On the forearm of a powered hand prosthesis, a housing must hold a 7.4 V pack of 8 x 35 x 78 mm, which the wearer slides in from the elbow's end and which plugs itself into a 5.2 x 10.2 mm connector, as well as a 7 x 14 x 9 mm switch and a fuse of 8.5 x 4 x 8 mm. With heights measured from the wrist and angles from the pack's middle, the shell beneath has a radius of 32.8 mm at 46, 37.5 at 70 and 39 from 92 on, a 0.4 mm tape band from 98 to 117, and a lead hole at 26 and +36 degrees; its four 5.6 mm bosses face +62 degrees (37.2 mm out, 19 aside toward the pack, at 60 and 91) and -36 degrees (42.4 mm out, at 77 and 91). A 25 mm strap lies over the +62 degree side and carries the rubber plug that shuts the sleeve at the elbow's end and holds the pack in, sweat and knocks are usual, and 200 are made yearly.

The pack needs a closed sleeve, while connector, fuse and switch must be reached for service. So the pack goes in at the elbow's end, and the nose and strap side are hollow from below: once the silicone at the rim is cut, four screws, two of them under the strap, free the box and show everything.

The sleeve is 36 mm wide and 8.7 mm high, which leaves 0.7 mm for a soft foam pad that gives way as the pack swells. A 4.5 mm bulkhead beyond its inner end holds the connector in line with the pack. Walls are 1.4 mm, though the sleeve's floor thins to 1.0 mm over the tape band and its roof to 0.8 mm at the elbow's rim, and the 1.8 mm lugs rest on the shell's bosses. At the sleeve's inner end, the sloping cheek that holds the switch passes close to the roof's corner. It lies far enough out to leave 1.3 mm there: 1.5 mm further in, it would leave only 0.5 mm, too thin for a printed wall that takes knocks. The underside follows the shell, with a relief for the tape band. A flat deck carries the strap, and 7 mm outer radii keep sleeves from catching. The two outer lugs stand out beyond this rounded body, clear of the shell, and with square edges and bare screw heads they would still catch a cuff. So their upper edges have a 0.8 mm radius, and silicone fills the gap between them and the shell, and slopes up round the heads, which stand 1.8 mm proud.

Sleeve, bulkhead and hollow nose undercut each other, so a mould would need several slides. Printing in PA12 powder makes the box in one piece without tools; paint seals it against sweat.

The part in build123d (millimetres):

```python
"""Battery box. The pack slides into a sleeve from the elbow's end. Nose and deck are hollow from below, for connector, fuse and switch; the rim is bedded in silicone. Z runs from the wrist toward the elbow; angles count from the thumb's side, so that the pack's middle lies at -47 degrees."""

import cmath
import math
from build123d import *

SHELL = [(25, -3), (25.7, 12), (27.8, 26), (32.8, 46), (37.5, 70), (39, 92)]  # radius, z
SHELL_R = 39
TAPE_Z = 98
TAPE_W = 19
TAPE_T = 0.4
DECK_AT, BOX_AT = 15, -47  # the battery box lies on the upper inner side: its deck carries the strap, and its roof covers the pack
DECK_X, NOSE_Z, NOSE_SLOPE, BOX_END, BOX_R, BOX_WALL, BOX_FLOOR, BOX_TOP = 41, 50.4, 45, 146, 7, 1.4, 40.5, 50.6
BOX_SIDES = [(DECK_AT, 0, DECK_X), (DECK_AT + 90, 0, -2.5), (DECK_AT - 30, 0, 51), (BOX_AT, 0, BOX_TOP), (BOX_AT - 90, 0, 20.5)]  # each face's angle round the arm, lean toward the wrist, and distance
NEAR_CHEEK, FAR_CHEEK = (DECK_AT + 90, 42, -34.5), (BOX_AT - 26, 37, 4)  # they draw the nose to a point; the far one leaves 1.3 mm at the corner of the sleeve's roof
BATTERY_Z = 64.4
BAY_HALF = 18
BOX_SEATS = [Rot(Z=a) * Pos(x, y, z) * Rot(Y=90) for a, x, y, places in ((DECK_AT, 39, -19, (60, 91)), (BOX_AT - 36, 44.2, 0, (77, 91))) for z in places]  # under the screws' heads
BOX_LUG, BULKHEAD = 1.8, (5.5, 10)  # the wall that holds the connector, from the pack's end
LUG_EDGE = 0.8  # the outer lugs' upper edges are rounded, so that they don't catch a cuff
SWITCH = (7, 14, 9)
SWITCH_AT = (-67.3, 12, 0.5)
CONNECTOR, PACK_END = (5.2, 10.2), Pos(43.3, 9, BATTERY_Z)  # an XT30 pair: pushed home, the pack plugs itself in
LEADS_AT = -11
LEADS_OUT = 42
LEADS_IN = 26


def uv(p):
    return p.real, p.imag


def outline(points):
    """A face through corners (u, v) or (u, v, radius)."""
    corners, runs = [complex(*p[:2]) for p in points], []
    for k, (p, c) in enumerate(zip(points, corners)):
        a, b = corners[k - 1] - c, corners[(k + 1) % len(corners)] - c
        a, b, r = a / abs(a), b / abs(b), p[2] if len(p) > 2 else 0
        half = abs(cmath.phase(a / b)) / 2
        runs.append([c + a * r / math.tan(half), c + (a + b) / abs(a + b) * r * (1 / math.sin(half) - 1), c + b * r / math.tan(half)] if r else [c])
    edges = []
    for run, after in zip(runs, runs[1:] + runs[:1]):
        if len(run) == 3:
            edges.append(Edge.make_three_point_arc(*map(uv, run)))
        if abs(after[0] - run[-1]) > 1e-6:
            edges.append(Edge.make_line(uv(run[-1]), uv(after[0])))
    face = Face(Wire(edges))
    return face if face.normal_at().Z > 0 else -face


def oblong(u0, u1, v0, v1, r=0):
    return outline([(u0, v0, r), (u1, v0, r), (u1, v1, r), (u0, v1, r)])


def disc(d, centre=0j):
    return Pos(*uv(centre)) * Face(Wire.make_circle(d / 2))


def along_z(face, z0, z1):
    return Solid.extrude(Plane.XY.offset(z0) * face, (0, 0, z1 - z0))


CUT = Mode.SUBTRACT


def spun(curve, *rest):
    """The solid about Z under a smooth curve (radius, z) and the straight runs or curves that follow it."""
    edges, last = [Edge.make_spline([Vector(p) for p in curve])], curve[-1]
    for run in [*rest, [(0, (rest[-1] if rest else curve)[-1][1])], [(0, curve[0][1])], [curve[0]]]:
        edges.append(Edge.make_spline([Vector(p) for p in (last, *run)]) if len(run) > 1 else Edge.make_line(last, run[0]))
        last = run[-1]
    return Solid.revolve(Rot(Z=150) * (Plane.XZ * Face(Wire(edges))), 360, Axis.Z)


def facing(round_arm, lean, distance):
    """On a face of the battery box: z outward, x toward the wrist."""
    return Rot(Z=round_arm) * Rot(Y=90 + lean) * Pos(Z=distance)


NOSE = Pos(DECK_X, 0, NOSE_Z) * facing(0, NOSE_SLOPE, 0)
SWITCH_PLACE = facing(*FAR_CHEEK) * Pos(SWITCH_AT)


def box_body(wall=0):
    """A pebble on the forearm, or what lies deeper than wall under it."""
    with BuildPart() as part:
        add(Rot(Z=DECK_AT) * along_z(oblong(-10, 60, -70, 10), 0, BOX_END - 2.5))
        for place in (*(facing(*side) for side in (*BOX_SIDES, NEAR_CHEEK, FAR_CHEEK, (BOX_AT + 190, 0, -12))), Rot(Z=DECK_AT) * NOSE):
            split(bisect_by=Plane(place).offset(-BOX_R), keep=Keep.BOTTOM)
        offset(amount=BOX_R - wall)
    return part.part


def battery_bay(grow=0):
    return oblong(BOX_FLOOR - grow, BOX_TOP - BOX_WALL + grow, -BAY_HALF - grow, BAY_HALF + grow, 4 + grow)


def switch_section(play=0):
    w, h = (v / 2 + play for v in SWITCH[:2])
    return oblong(-w, w, -h, h, 1)


def connector_section(inset=0):
    w, h = (v / 2 - inset for v in CONNECTOR)
    return oblong(-w, w, -h, h, 1)


bay, mouth, arm = Rot(Z=BOX_AT), BATTERY_Z - 0.3, spun(SHELL, [(SHELL_R, BOX_END + 10)])
with BuildPart() as hollow:
    add(box_body(BOX_WALL))
    split(bisect_by=Plane.XY.offset(BOX_END - BOX_WALL), keep=Keep.BOTTOM)
    add(bay * along_z(oblong(BOX_FLOOR - 2, 70, -40, BAY_HALF + BOX_WALL, 5), mouth, BOX_END), mode=CUT)
    add(bay * PACK_END * along_z(oblong(-4, 20, -6.5, 20), -BULKHEAD[1], -BULKHEAD[0]), mode=CUT)
    add([place * along_z(disc(8), -BOX_LUG, 5) for place in BOX_SEATS[:2]], mode=CUT)
with BuildPart() as outer_lug:  # silicone fills the gap under it, and slopes up round its screw's head
    add(along_z(oblong(-4.5, 4.5, -4.5, 10, 4), -BOX_LUG, 0))
    fillet(outer_lug.edges().group_by(Axis.Z)[-1], LUG_EDGE)
with BuildPart() as part:
    add(box_body())
    add(arm, mode=CUT)
    split(bisect_by=Plane.XY.offset(BOX_END), keep=Keep.BOTTOM)
    add([place * outer_lug.part for place in BOX_SEATS[2:]])
    add(hollow.part, mode=CUT)
    add(bay * along_z(battery_bay(), mouth, BOX_END), mode=CUT)
    add(bay * PACK_END * along_z(connector_section(-0.05), -BULKHEAD[1], 0), mode=CUT)
    add(along_z(disc(2 * (SHELL_R + TAPE_T + 0.1)), TAPE_Z - 0.5, TAPE_Z + TAPE_W + 0.5), mode=CUT)
    add(SWITCH_PLACE * along_z(switch_section(0.05), -SWITCH[2], 0), mode=CUT)
    add(Rot(Z=LEADS_AT) * along_z(oblong(20, 33.9, -1, 5, 1), LEADS_IN, LEADS_OUT + 3), mode=CUT)
    for place, lug in zip(BOX_SEATS, 2 * [disc(6.2)] + 2 * [oblong(-3.1, 3.1, -9, 3.4, 3)]):
        add([place * along_z(face, *span) for face, span in ((lug, (-20, -BOX_LUG)), (disc(2.5), (-20, 0)), (disc(4.8), (0, 20)))], mode=CUT)

result = part.part
```
